- Closes one end of a control box on a welding tractor.
- The box is a shell folded from 1.2 mm steel. Seen from its end it is 158 mm long and 137 mm high outside, with corners of 2.4 mm outside radius and lips along the top.
- A flat panel lies on top of those lips and reaches over this end, so nothing may stand above them.
- Outside, a handle's foot stands 2.2 mm from the end of the shell. It is 52 mm long and reaches 6 mm up from the box's underside; above it, the handle's upright stands 8.2 mm from the shell.
- Nothing is mounted on this end. It stiffens the shell, which carries a battery of about 0.5 kg at its other end.
- Spatter, dust and knocks in a shipyard.
- The shell is painted once it is complete.
- 300 a year.

Only 2.2 mm separate the shell from the handle's foot, so screw heads or a folded flange outside have no room beside it. Higher up, screw heads would fit, but the shell would need flanges and nuts inside to take the screws. A flat sheet welded along its edges fits, and it makes the box stiff and closed at that end.

I use the shell's own 1.2 mm DC01. Equal thickness and the same steel weld evenly at a corner seam, and 1 mm stays free to the handle's foot.

The sheet covers the shell's end in full, 158 × 137 mm, instead of sitting inside it. The seam then lies on the outside, where it can be reached and dressed before coating. All four corners have the 2.4 mm radius of the shell's folds, so no points stand out.

There are no holes or bends, so the laser cuts the part in one pass. It is powder coated together with the shell after welding, which also covers the seam.

CAD program (CadQuery, mm):

```python
"""Box side."""

import cadquery as cq

BOX_L = 158
BOX_H = 137
SHEET_T = 1.2
SHEET_R = 1.2

side = (
    cq.Workplane("XY")
    .box(BOX_L, BOX_H, SHEET_T, centered=False)
    .edges("|Z")
    .fillet(SHEET_R + SHEET_T)
)

result = side
```
